The carriage of a linear slide needs a part on one end that shuts in two oiled felt rings and also meets the end stop. About the axis of the 12 mm screw that runs through it, the carriage's end face has a felt recess 18 mm across and M3 threads, 7 mm deep, at ±12 mm across and ±9 mm up. The stop is a urethane ring, 23 mm outside and 16 mm inside, that pushes with up to 2,470 N in a crash. At the carriage's other end the stop face stands 6 mm proud, and both must stand equally far out. Other parts pass 12.8 mm below the axis, 18 mm above it and 18.8 mm to each side. Make 1,500 a year.

Equal stop faces fix the thickness at 6 mm, so the part is a plain plate, laser cut from 5052-H32 sheet.

A crash only squeezes it against the carriage. Over the stop's ring, 2,470 N / 214 mm² is 11.5 MPa, little for this alloy, and the screws take none of it.

The 14 mm bore clears the screw by 1 mm all round and still covers 2 mm of the felt's edge. The outline, 30 × 25 mm with 3 mm corners, carries the M3 heads fully and passes the parts below with 0.3 mm to spare.

The laser cuts the outline and the bore. The four 3.4 mm holes are too fine for our laser in 6 mm plate, so they are drilled in a jig.

The model, in build123d:

```python
"""Presser plate."""

from build123d import *

CLEARANCE = {2.5: 2.9, 3: 3.4, 4: 4.5}
NECK_W = 30
NUT_FLANGE_H = 25
NUT_FLANGE_T = 6
FLANGE_CORNER = 3
NUT_SCREWS = [(sx * 12, sz * 9) for sx in (-1, 1) for sz in (-1, 1)]
SCREW_WAY_D, PRESSER_T = 14, NUT_FLANGE_T  # flange and presser plate meet their bumpers equally far from the carriage's middle


def flange(bore):
    with BuildSketch() as plate:
        RectangleRounded(NECK_W, NUT_FLANGE_H, FLANGE_CORNER)
        Circle(bore / 2, mode=Mode.SUBTRACT)
        with Locations(*NUT_SCREWS):
            Circle(CLEARANCE[3] / 2, mode=Mode.SUBTRACT)
    return plate.sketch


with BuildPart() as plate:
    extrude(flange(SCREW_WAY_D), amount=PRESSER_T)

result = plate.part
```
